Between the feet of a wafer-frame cassette's two side walls runs this cross member, which holds them at their distance and rests on the tool's flat table together with the feet, within 0.3 mm of one plane. With the table as datum and the member's middle as centre, the feet's inner faces stand at ±186 mm, and each sends in two M4 screws, 30 mm apart and 5 mm above the table, that reach 7.9 mm past the face; the lowest wafer frame passes 32.7 mm above the table. Any error in the walls' distance changes the frames' side play of 1.5 mm. It is wiped with water, works at 15 to 60 °C, and is needed 1,200 times a year.

This is a plain spacer whose length matters most, so I start from extruded 6063-T6 flat, 40 × 10 mm, and machine only the ends. The bar is sawn, then both ends are milled in one set-up to 372 mm. That keeps them parallel, and the length sets the walls' distance directly.

The 10 mm thickness puts the screws at mid-height, 5 mm above the table, with 3 mm of metal above and below an M4 thread. The 40 mm width leaves 5 mm from each screw's centre to the edge. The threads are 10 mm deep, more than the screws reach, and the tap drill runs 3 mm further. They are drilled in a jig, so both ends agree. The long edges have a 1 mm radius. Black anodising keeps the bar from shedding metal when it is wiped or slid on the table.

The model, in FreeCAD:

```python
"""Bottom bar. The origin is its middle, 5 mm above the table; x runs along it, z up."""

import FreeCAD as App
import Part
from FreeCAD import Vector

INNER_SPAN = 372  # length of the bar
TAP_DRILL = {2.5: 2.05, 3: 2.5, 4: 3.3, 5: 4.2}
RUN_OUT = 3  # tap drill beyond the thread
BAR_W, BAR_T, BAR_R, BAR_SCREWS, BAR_THREAD = 40, 10, 1, 30, 10


def pair(middle, apart):
    return middle - apart / 2, middle + apart / 2


def tapped_hole(d, depth, point, normal):
    thread = Part.makeCylinder(d / 2, depth, point, -normal)
    drill = Part.makeCylinder(TAP_DRILL[d] / 2, depth + RUN_OUT, point, -normal)
    return thread.fuse(drill)


bar = Part.makeBox(INNER_SPAN, BAR_W, BAR_T, Vector(-INNER_SPAN / 2, -BAR_W / 2, -BAR_T / 2))
bar = bar.makeFillet(BAR_R, [e for e in bar.Edges if e.Length > BAR_W + 1])
for s in (-1, 1):
    for y in pair(0, BAR_SCREWS):
        bar = bar.cut(tapped_hole(4, BAR_THREAD, Vector(s * INNER_SPAN / 2, y, 0), Vector(s, 0, 0)))

result = bar
Part.show(result)
```
